- One of two plates, 7.4 mm apart, that form the rib of a grab's tine; 3,000 a year.
- Datum: tine pivot, x outward, y up.
- Pivot bush: 6 mm, at the origin. Rod-pin boss: 6 mm spigot at (11, 5.2). M1.6 screw for the pin's keeper at (17.3, 2.2).
- Shell: 0.8 mm, outer face rolled to radius 27.5 about (7, −32.5), from 90° to −36°, then flat. The rib covers 16 mm of the flat. Shell slots 6.25 mm long are centred at 10° and 8 mm along the flat.
- Back strip: 0.8 mm, radius 34.6 about (11, −30.8). The ears at its flat ends, 4.5 mm long, lie across the sides at (30, −0.4) and (24.3, −64.8), facing 42.8° and −49.9°.
- Bulkhead: 0.8 mm, inward from (30, −0.4) at 230°; tab 3.5 mm, centred 4.8 mm in.
- Load: 231 N at the rod pin against a jammed tip, shared by two sides. Wet sand.

Nearly everything here is a matter of position, and a laser cuts the outline, the slots and the pilot holes in one go. Both 6 mm bores are then reamed, because the bush is pressed in with 0.03 mm of interference and the boss has 0.03 mm of play: a laser-cut edge is too coarse for either. The keeper's hole is tapped M1.6. I use 1 mm stainless 304, which welds to the shell without filling the rib with weight.

The plate is a crescent, about 10 mm deep at the end of the shell's roll. The rod's moment about the pivot is 231 N × 12.2 mm = 2.8 N m, so 1.4 N m a side. Even if all of it reached that section, it would give 1,400 / (1 × 10² / 6) = 84 MPa, well below yield.

Round both 6 mm bores the edge has a 5 mm radius, which leaves a 2 mm ring. The two shell tabs point different ways, so they are tapered to enter their slots in one move. Sloped seats at the back take the strip's ends, and a slot holds the bulkhead's tab.

CAD program (CadQuery, mm):

```python
"""Tine side."""

import math
import cadquery as cq

ROD_PIN = (11, 5.2)  # on the tine: outward and up from its pivot
TAB_PLAY = 0.25  # of a tab in its slot
SCREW_D = 1.6
SIDE_T = 1
SHELL_T = 0.8
STRIP_T = 0.8
HUB_R = 5
SHELL_CENTRE, SHELL_R = (7, -32.5), 27.5  # the shell's outer face
SHELL_ROLL = 126
TAIL_ANGLE = 90 - SHELL_ROLL
SHELL_TAB_ANGLE, SHELL_TAB_RUN, SHELL_TAB = 10, 8, 6
BACK_CENTRE, BACK_R, BACK_START = (11, -30.8), 35.5, (30, -0.4)
RIB_RUN, RIB_END = 16, 5.5  # the rib's length on the flat tail, its height there
STRIP_EAR, STRIP_SINK = 4.5, 0.9  # the back strip is flush at its ears, and lies below the sides' edges between them
BULKHEAD_TAB_AT = 4.8
BULKHEAD_TAB = 3.5
BUSH_D = 6
BOSS_D = 6
KEEPER_REACH = 7
KEEPER_ANGLE = -25


def polar(centre, radius, degrees):
    return (centre[0] + radius * math.cos(math.radians(degrees)), centre[1] + radius * math.sin(math.radians(degrees)))


def tangent(a, b):
    """Direction of the outward normal of the line that runs from circle a to circle b."""
    return math.degrees(math.atan2(b[1] - a[1], b[0] - a[0]) - math.acos((a[2] - b[2]) / math.dist(a[:2], b[:2])))


def outline(*circles):
    """A wire drawn anticlockwise round circles (x, y, r): r < 0 is a hollow curve, no r a corner."""
    circles = [(*c, 0)[:3] for c in circles]
    normals = [tangent(a, b) for a, b in zip(circles, circles[1:] + circles[:1])]
    wire = cq.Workplane("XY").moveTo(*polar(circles[0], circles[0][2], normals[-1]))
    for k, circle in enumerate(circles):
        come, leave, r, after = normals[k - 1], normals[k], circle[2], circles[(k + 1) % len(circles)]
        if r:
            turn = (leave - come) % 360 - 360 * (r < 0)
            wire = wire.threePointArc(*(polar(circle, r, come + turn * f) for f in (0.5, 1)))
        wire = wire.lineTo(*polar(after, after[2], leave))
    return wire.close()


def turned(point, degrees):
    """A workplane at a point of the side, turned about Z."""
    return cq.Workplane(cq.Plane(origin=(*point, 0), xDir=(*polar((0, 0), 1, degrees), 0), normal=(0, 0, 1)))


def trapezoid(point, degrees, width, height, slope):
    """A plate as thick as the side, with the middle of its wide edge at the point."""
    top = width / 2 - height / math.tan(math.radians(slope))
    return (
        turned(point, degrees)
        .polyline([(-width / 2, 0), (width / 2, 0), (top, height), (-top, height)])
        .close()
        .extrude(SIDE_T)
    )


TAIL_START = polar(SHELL_CENTRE, SHELL_R, TAIL_ANGLE)
RIB_FOOT = polar(TAIL_START, RIB_RUN, TAIL_ANGLE - 90)
RIB_HEEL = polar(RIB_FOOT, RIB_END, TAIL_ANGLE)
BULKHEAD_ANGLE = tangent((*BACK_CENTRE, BACK_R), (*BACK_START, 0))
STRIP_R = BACK_R - STRIP_SINK
STRIP_FROM = tangent((*BACK_CENTRE, STRIP_R), (*BACK_START, 0))
STRIP_TO = tangent((*RIB_HEEL, 0), (*BACK_CENTRE, STRIP_R))
KEEPER_SCREW = polar(ROD_PIN, KEEPER_REACH, KEEPER_ANGLE)
SHELL_TABS = ((polar(SHELL_CENTRE, SHELL_R, SHELL_TAB_ANGLE), SHELL_TAB_ANGLE),
              (polar(TAIL_START, SHELL_TAB_RUN, TAIL_ANGLE - 90), TAIL_ANGLE))

side = outline((0, 0, HUB_R), (*SHELL_CENTRE, -SHELL_R), RIB_FOOT, RIB_HEEL, (*BACK_CENTRE, BACK_R), BACK_START,
               (*ROD_PIN, HUB_R)).extrude(SIDE_T)
for point, angle in SHELL_TABS:  # tapered, so that both enter the shell in one move
    side = side.union(trapezoid(polar(point, 0.2, angle), angle + 90, SHELL_TAB, SHELL_T + 0.2, 45))
for point, angle in ((BACK_START, STRIP_FROM), (RIB_HEEL, STRIP_TO)):  # sloped seats for the back strip's ears
    side = side.cut(
        trapezoid(polar(point, 2 * STRIP_T, angle), angle + 90, 2 * STRIP_EAR + 9 * STRIP_T, 3 * STRIP_T, 35)
    )
side = side.cut(
    turned(BACK_START, BULKHEAD_ANGLE)
    .center(-BULKHEAD_TAB_AT, -STRIP_T / 2)
    .rect(BULKHEAD_TAB + TAB_PLAY, STRIP_T + TAB_PLAY)
    .extrude(SIDE_T)
)
for point, diameter in (((0, 0), BUSH_D), (ROD_PIN, BOSS_D), (KEEPER_SCREW, SCREW_D)):
    side = side.cut(cq.Workplane("XY").moveTo(*point).circle(diameter / 2).extrude(SIDE_T))

result = side
```
